A drone's folding arm is locked by a 4 mm cross pin behind two hooks. This part carries the pin and lets a thumb push it clear. Distances run from the pin's axis at rest, positive toward the thumb.
- It slides in a 5.8 mm bore through two walls. The outer wall spans +9.5 to +12.5 mm. The inner one begins at -16 mm, and its bore ends at -24.5 mm.
- Travel is 5 mm inward.
- A spring of 7 mm outside and 5.8 mm inside diameter stands on the outer wall. It is 10.5 mm long at rest and pushes with 5 to 10 N.
- The cross pin's ends bear in slots of the housing, which carry the locking load; this part only moves the pin.
- The pin goes in last, from the side, and must not work loose.
- Outdoors, in fertiliser and spray.
- 1,600 a year.

With only a spring's 10 N to carry, the part needs corrosion resistance and a smooth slide more than strength. Stainless 303 turns cleanly from bar and needs no coating.

The rod is 5.5 mm in a 5.8 mm bore. That play lets the cross pin settle in the slots that carry its load. The tail reaches to -18 mm, which keeps 2 mm in the inner wall at rest and leaves 1.5 mm before the bore's end when pushed. A 7 mm head begins at +23 mm, where the spring ends, and is 2 mm thick with a chamfered rim for the thumb.

A 4.03 mm cross hole takes the pin with retaining compound. It leaves only 0.7 mm of steel on each side, which a press fit would strain.

CAD program (OpenSCAD, mm):

```openscad
// Latch button. Pushed in, it moves the latch pin out of the hooks. The origin lies at the latch pin.

$fn = 96;

BOND = 0.03; // the latch pin is set in retaining compound, which leaves the thin walls round it unstressed
BLOCK_FAR = 42.5;
LATCH_Y = 30;
LATCH_ROD = 5.5;
LATCH_PIN = 4;
LATCH_TAIL = 12;
LATCH_BUTTON = 7;
LATCH_BUTTON_HIGH = 2;
SPRING_FITTED = 10.5;

r = LATCH_ROD / 2;
tail = LATCH_TAIL - LATCH_Y;
neck = BLOCK_FAR + SPRING_FITTED - LATCH_Y;
top = neck + LATCH_BUTTON_HIGH;
rim = LATCH_BUTTON / 2;

difference() {
    rotate_extrude()
        polygon([
            [0, top], [rim - 0.5, top], [rim, top - 0.5], [rim, neck],
            [r, neck], [r, tail + 0.4], [r - 0.4, tail], [0, tail]
        ]);
    rotate([-90, 0, 0])
        cylinder(d = LATCH_PIN + BOND, h = 2 * LATCH_ROD, center = true);
}
```
